This is one of two uprights in a moving lift mast; a fork carriage runs up its outer side. Datum: the lifting screw's axis and the upright's lower end.

- Inner face 30 from the axis. A steady disc, 68 in diameter and centred on the axis, must slide past along the whole length.
- Carriage rail: 20 wide, 1,040 long, seated 53 from the axis; M5 screws every 60, from 10 up. It needs an edge to lie against.
- Side plates, 50 apart, tie it to the other upright: M6 screws 44 from the axis at 37, 93, 947 and 1,023 up, and a 6 mm dowel at 78.
- Top plate: two M4 screws, 44 from the axis, 17 off centre.
- A stop screw, M6, beside the rail's lower end: 17.5 off centre, 6.25 up.

The carriage tilts the rail with up to 120 N m. The mast should be light. 60 a year.

The weight rides high on the vehicle, so I take 6061 flat bar, 25 x 50 and 1,040 long, about a third of steel's weight.

Both long faces are milled. Inside runs a track 34 wide and 4.5 deep. The 68 mm disc is 32 wide where it crosses the inner face, and has 0.5 mm left at the track's floor. Outside, a seat 2 mm deep leaves a shoulder along one side, and the rail is pushed against it, so it comes out straight.

That leaves 18.5 mm between track and seat. Close to a side plate, the carriage bends the bar with nearly all of the 120 N m. At a rail screw the section is 45 x 18.5² / 6 = 2,570 mm³, so the stress stays under 47 N/mm², without counting the rail.

The rail's threads are 10 deep and stop short of the track. The side plates' threads are 12 deep, and their screws reach 10 mm into them. The dowel is a press fit. Coating is masked off seats and threads.

The model, in CadQuery:

```python
"""Rear upright. Carries the carriage's rail."""

import cadquery as cq

PITCH = {3: 0.5, 4: 0.7, 5: 0.8, 6: 1, 8: 1.25}
CAP_HEAD = {3: 5.5, 4: 7, 5: 8.5, 6: 10, 8: 13}
TIGHT = 0.03
FORK_Z = 1510
FORK_LOW = 350
LIFT_DOWN = (FORK_LOW - FORK_Z) / 2
RAIL_WIDTH = 20
RAIL_PITCH = 60
RAIL_LENGTH = 1040
SHOULDER = 2
BLOCK_LENGTH = 77.5
RAIL_HOLES = [10 + k * RAIL_PITCH for k in range(18)]
UPRIGHT_T, UPRIGHT_WIDTH, UPRIGHT_GAP, UPRIGHT_LENGTH = 25, 50, 60, RAIL_LENGTH
UPRIGHT_FACE = UPRIGHT_GAP / 2 + UPRIGHT_T
RAIL_SEAT = UPRIGHT_FACE - SHOULDER
HEAD_Z = 1780
CHEEK_PITCH = 88
INNER_Z = HEAD_Z - UPRIGHT_LENGTH
HEAD_SCREWS = [(CHEEK_PITCH / 2, y) for y in (-17, 17)]
HEAD_CHEEK_SCREWS = [(CHEEK_PITCH / 2, 985 + z) for z in (-38, 38)]
FOOT_CHEEK_SCREWS = [(CHEEK_PITCH / 2, 65 + z) for z in (-28, 28)]
CHEEK_DOWELS = [(CHEEK_PITCH / 2, 78)]
STEADY_TRACK = (34, 4.5)
CARRIAGE_BLOCKS = (-135, -20)


def holes(body, d, plane, points, depth):
    return body.copyWorkplane(plane).pushPoints(points).hole(d, depth)


def tapped(body, m, plane, points, depth):
    """Blind threads, with the tap drill three pitches deeper."""
    body = holes(body, m, plane, points, depth)
    return holes(body, m - PITCH[m], plane, points, depth + 3 * PITCH[m])


RAIL_SCREWS = [(0, z) for z in RAIL_HOLES]
UPRIGHT_SCREWS = FOOT_CHEEK_SCREWS + HEAD_CHEEK_SCREWS
CHEEK_THREAD, HEAD_THREAD = 12, 8
OVERRUN = 5
OVERRUN_SCREW = (
    -(UPRIGHT_WIDTH + RAIL_WIDTH) / 4,
    FORK_Z - INNER_Z + CARRIAGE_BLOCKS[0] + LIFT_DOWN - BLOCK_LENGTH / 2 - OVERRUN - CAP_HEAD[6] / 2,
)


def upright_bar(shoulder):
    """Aluminium flat bar, with the steady's track inside, a seat up to a shoulder outside, and the cheeks' threads in its edges."""
    inside, half = UPRIGHT_GAP / 2, UPRIGHT_WIDTH / 2
    bar = cq.Workplane("XY", origin=(inside, 0, 0)).box(
        UPRIGHT_T, UPRIGHT_WIDTH, UPRIGHT_LENGTH, centered=(False, True, False)
    )
    track = cq.Workplane("XY", origin=(inside, 0, 0)).box(
        STEADY_TRACK[1], STEADY_TRACK[0], UPRIGHT_LENGTH, centered=(False, True, False)
    )
    seat = cq.Workplane("XY", origin=(RAIL_SEAT, -shoulder, 0)).box(
        SHOULDER, half + shoulder, UPRIGHT_LENGTH, centered=False
    )
    bar = bar.cut(track).cut(seat)

    front = cq.Workplane("XZ", origin=(0, -half, 0))
    back = cq.Workplane("ZX", origin=(0, half, 0))
    top = cq.Workplane("XY", origin=(0, 0, UPRIGHT_LENGTH))
    bar = tapped(bar, 6, front, UPRIGHT_SCREWS, CHEEK_THREAD)
    bar = tapped(bar, 6, back, [(z, x) for x, z in UPRIGHT_SCREWS], CHEEK_THREAD)
    bar = holes(bar, 6 - TIGHT, front, CHEEK_DOWELS, UPRIGHT_WIDTH)
    return tapped(bar, 4, top, HEAD_SCREWS, HEAD_THREAD)


bar = upright_bar(RAIL_WIDTH / 2)
bar = tapped(bar, 5, cq.Workplane("YZ", origin=(RAIL_SEAT, 0, 0)), RAIL_SCREWS, 10)
bar = tapped(bar, 6, cq.Workplane("YZ", origin=(UPRIGHT_FACE, 0, 0)), [OVERRUN_SCREW], 8)

result = bar
```
